Two of a small drone's four rotors turn clockwise seen from above, and each needs a propeller that lifts 0.26 N at 16,000 rpm for about 1.6 mN m and stands 21,000 rpm and 2.7 mN m. It is pushed onto a plain 1 mm shaft that stands 4.5 mm out of the motor's face, past a fixed nose 0.5 mm high, and must come off again for replacement. The next rotor's axis is 88.1 mm away with an equal propeller, a guard rail begins 45 mm from the axis, and the body's highest point lies 5 mm below the motor's face. Users must be able to tell it from its anticlockwise partner and match it to the clockwise rotors' arms, each of which bears a small round pip; 60,000 are needed a year.

Two blades of 75 mm diameter leave 13 mm to the neighbouring disc. Their pitch falls from 22° near the hub to 9° at the tip, because the tip meets the air faster. The chord is widest, 8 mm, at mid-span.

At 21,000 rpm a blade of about 0.2 g pulls with 0.0002 x 0.019 x 2,199² = 18 N. On roughly 4 mm² at the root that is 5 MPa. The lift, 0.26 x (21/16)² = 0.45 N, bends the root too: half of it on each blade, some 21 mm out, on a section modulus of about 0.5 mm³ gives 0.22 x 21 / 0.5 = 9 MPa. Together that is 14 MPa, about a third of the yield stress of moist polyamide 6.

The bore is blind. A 1.02 mm guide leads the shaft into a 0.95 mm grip, 1.5 mm long, which carries torque and thrust, so its size is held to ±0.03 mm. The shaft's tip meets the end of the bore and stops the hub 0.4 mm above the motor's nose. A pip 1.2 mm across on each blade marks the clockwise hand.

The model, in CadQuery:

```python
"""Clockwise propeller. z = 0 is the blades' middle plane, 3 mm above the motor's face; HEIGHT, MOTOR_Z, PROP_HUB_Z and PROP_Z are heights above the ground on which the drone stands."""

import math
import cadquery as cq

HEIGHT = 51.4
SIDES = (1, -1)
DRAFT = 0.8
MOTOR_Z = 46
SHAFT_OUT = 4.5
PROP_D = 75
PROP_HUB_D = 5.4
PROP_HUB_Z = 46.9
PROP_Z = 49
PROP_BORE_D = 0.95
PROP_GRIP_L = 1.5
PROP_GUIDE_D = 1.02
PIP_D, PIP_H = 1.4, 0.3  # pips pair the clockwise propellers with their arms
BLADE_ROWS = [(1, 3.2, 8, 1.6), (5, 4.4, 22, 1.2), (10, 6.6, 22, 1), (16, 8, 18, 0.9), (23, 8, 14, 0.85), (29, 7, 12, 0.8), (34, 5.4, 10, 0.8), (PROP_D / 2, 2.4, 9, 0.75)]  # radius, chord, pitch angle, thickness
BLADE_EDGE, BLADE_CAMBER = 0.55, 0.035


def lean(height, draft=DRAFT):
    return abs(height) * math.tan(math.radians(draft))


def post(x, y, d, z0, z1, draft=DRAFT):
    """A boss or cored hole that narrows from z0 toward z1."""
    return cq.Solid.makeCone(d / 2, d / 2 - lean(z1 - z0, draft), abs(z1 - z0), cq.Vector(x, y, z0), cq.Vector(0, 0, z1 - z0))


def turned(*points):
    """A solid of revolution about z through (radius, z) points."""
    return cq.Workplane("XZ").polyline(points).close().revolve(360, (0, 0), (0, 1))


def blade_point(row, hand, along, off):
    """On a blade's section, as (y, z): along runs from -1 to 1 over the chord, off is the height above the camber line."""
    chord, pitch = row[1], math.radians(row[2])
    return (along * chord / 2 * math.cos(pitch), hand * along * chord / 2 * math.sin(pitch) + BLADE_CAMBER * chord * (1 - along**2) + off)


hand = -1

sections = []
for row in BLADE_ROWS:
    top, under = ([blade_point(row, hand, a, s * (BLADE_EDGE if a else row[3]) / 2) for a in (-1, 0, 1)] for s in SIDES)
    section = (
        cq.Workplane("YZ", origin=(row[0], 0, 0))
        .moveTo(*top[0])
        .threePointArc(top[1], top[2])
        .lineTo(*under[2])
        .threePointArc(under[1], under[0])
        .close()
    )
    sections.append(section.val())
y, z = blade_point(BLADE_ROWS[2], hand, 0, 0)
pip = post(BLADE_ROWS[2][0], y, PIP_D, z, z + BLADE_ROWS[2][3] / 2 + PIP_H, 10)
blade = cq.Workplane(obj=cq.Solid.makeLoft(sections)).union(cq.Workplane(obj=pip))

r, low, high = PROP_HUB_D / 2, PROP_HUB_Z - PROP_Z, HEIGHT - PROP_Z
guide, grip, tip = PROP_GUIDE_D / 2, PROP_BORE_D / 2, MOTOR_Z + SHAFT_OUT - PROP_Z  # the shaft's tip stops the hub clear of the motor
prop = (
    turned((0, low), (r - lean(low), low), (r, 0), (r - lean(high), high), (0, high))
    .edges(">Z")
    .fillet(1)
    .union(blade)
    .union(blade.rotate((0, 0, 0), (0, 0, 1), 180))
    .cut(turned((0, low), (guide + 0.3, low), (guide, low + 0.3), (guide, tip - PROP_GRIP_L - 0.2), (grip, tip - PROP_GRIP_L), (grip, tip), (0, tip)))
)

result = prop
```
